A floor robot's dock dries wet mops with warm air. This part leads the air from a blower through a heater to a hole in an upright bulkhead. Datum: the bulkhead's face (y = 0, positive away from it), the dock's centre plane (x = 0) and the floor (z = 0).

- Blower outlet: ends at x = 51, spans z = 25.1 to 50 and y = 0 to 24.
- Heater: 15 × 32.6 × 28 mm, centred on x = 36, z = 37.25, standing on the bulkhead; its 3 mm lead leaves at the top, centred 3 mm from the bulkhead. All air must pass through it.
- Hole to the mops: x = −21 to 21, z = 21 to 38.
- Two bosses, 8 mm high, for 2.9 mm screws at (−29.5, 30) and (18, 60.5).
- Room: z = 17.5 to 67 (63 beyond x = 35), y up to 60.
- The heater runs at 70 °C, and hotter if the blower stalls, until its thermostat opens. Mains parts are near. The bulkhead is flame-retardant ABS.
- 100,000 a year.

The bulkhead can serve as the fourth wall, so the duct is an open box that one core forms. It is 79.5 × 37.5 mm and 30 mm deep, with 2 mm walls.

A stalled blower decides the material, should the heater's thermostat stick. ABS softens at around 90 °C; flame-retardant nylon with 30% glass keeps its shape well above that. It is injection moulded. The bulkhead, though, is ABS, and the heater stands on it, so with a thermostat chosen to suit the nylon alone, a stalled blower could soften the duct's fourth wall. The heater's designer is therefore asked for a thermostat that opens above the 70 °C of normal running and at 80 °C at most, 10 °C below the softening point. With it, flame-retardant ABS would do for the duct too; the nylon is a reserve in case the thermostat sticks. The bulkhead may then soften before the heater's thermal fuse blows, but the duct keeps its shape.

Inside, the box is 33.5 mm high and 28 mm deep, so the heater fills the section and little air slips past. Four short ribs hold it sideways with 0.05 mm of play a side at their roots, and a square seat at the far wall clears the rounded corners. The blower's outlet enters a side window by 3 mm; a slide forms that window. The lead leaves through a notch in the top edge.

The section of 33.5 × 28 = 938 mm² is larger than the hole's 714 mm², so the duct does not throttle the air. Two ears meet the bosses 8 mm above the bulkhead.

The part in CadQuery (millimetres):

```python
"""Heater duct. Leads the blower's air through the heater to the mops.

Here y counts from the dock's front: the bulkhead's face lies at y = 174.5.
"""

import math
import cadquery as cq

DRAFT = 0.6
SHUT_OFF = 3.5  # degrees, where the halves of a mould shut on each other
DOCK_WALL = 2.5
CASE_COVE = 1
SCREW_HOLE = 3.2
OUT = 60  # side openings are cut from this far outside
BULKHEAD_BACK = 172 + DOCK_WALL
DUCT_SCREWS, AIR_HEATER_AT = [(-29.5, 30), (18, 60.5)], (36, 37.25)
UNIT_Y = BULKHEAD_BACK + 8


def polar(radius, degrees, about=(0, 0)):
    return about[0] + radius * math.cos(math.radians(degrees)), about[1] + radius * math.sin(math.radians(degrees))


def upright(y, x=0, z=0):
    """A workplane across the duct; negative extrusions run to the back."""
    return cq.Workplane("XZ", origin=(x, y, z))


def domed(width, height, corner, length, radius):
    """A tapered solid whose far edges are rounded."""
    profile = cq.Sketch().rect(width, height).vertices().fillet(corner)
    return (
        upright(BULKHEAD_BACK, 14.25, 37.25)
        .placeSketch(profile)
        .extrude(-length, taper=DRAFT)
        .faces(">Y")
        .edges()
        .fillet(radius)
    )


def duct_ear(at):
    """The belt line round the screw's boss and a wider root inside the duct."""
    root = (at[0] * 0.7, 30 + (at[1] - 30) * 0.7)
    way = math.degrees(math.atan2(root[1] - at[1], root[0] - at[0]))
    wrap = math.degrees(math.acos((4 - 6) / math.dist(at, root)))
    return (
        upright(UNIT_Y)
        .moveTo(*polar(4, way - wrap, at))
        .lineTo(*polar(6, way - wrap, root))
        .threePointArc(polar(6, way, root), polar(6, way + wrap, root))
        .lineTo(*polar(4, way + wrap, at))
        .threePointArc(polar(4, way + 180, at), polar(4, way - wrap, at))
        .close()
        .extrude(-2.2)
    )


back = BULKHEAD_BACK

blower_window = upright(back, 53 + OUT / 2, 37.5).rect(6 + OUT, 26).extrude(-24.6, taper=DRAFT)
heater_lead_notch = upright(back, AIR_HEATER_AT[0], 55).rect(6.8, 4).extrude(-6, taper=SHUT_OFF)

# square seat of the heater
heater_seat = upright(back + 26, *AIR_HEATER_AT).rect(15.2, 32.8).extrude(-2)

# ribs that locate the heater
heater_ribs = (
    upright(back + 28)
    .pushPoints([(AIR_HEATER_AT[0] + way * 8.3, z) for way in (1, -1) for z in (21.4, 53.1)])
    .rect(1.5, 3.6)
    .extrude(28, taper=DRAFT)
)

screw_holes = upright(UNIT_Y).pushPoints(DUCT_SCREWS).circle(SCREW_HOLE / 2).extrude(-2.2)

duct = domed(79.5, 37.5, 3.4, 30, 2 + CASE_COVE)
for at in DUCT_SCREWS:
    duct = duct.union(duct_ear(at))
duct = (
    duct.cut(domed(75.5, 33.5, 1.4, 28, CASE_COVE))
    .cut(blower_window)
    .cut(heater_seat)
    .union(heater_ribs)
    .cut(heater_lead_notch)
    .cut(screw_holes)
)

result = duct
```
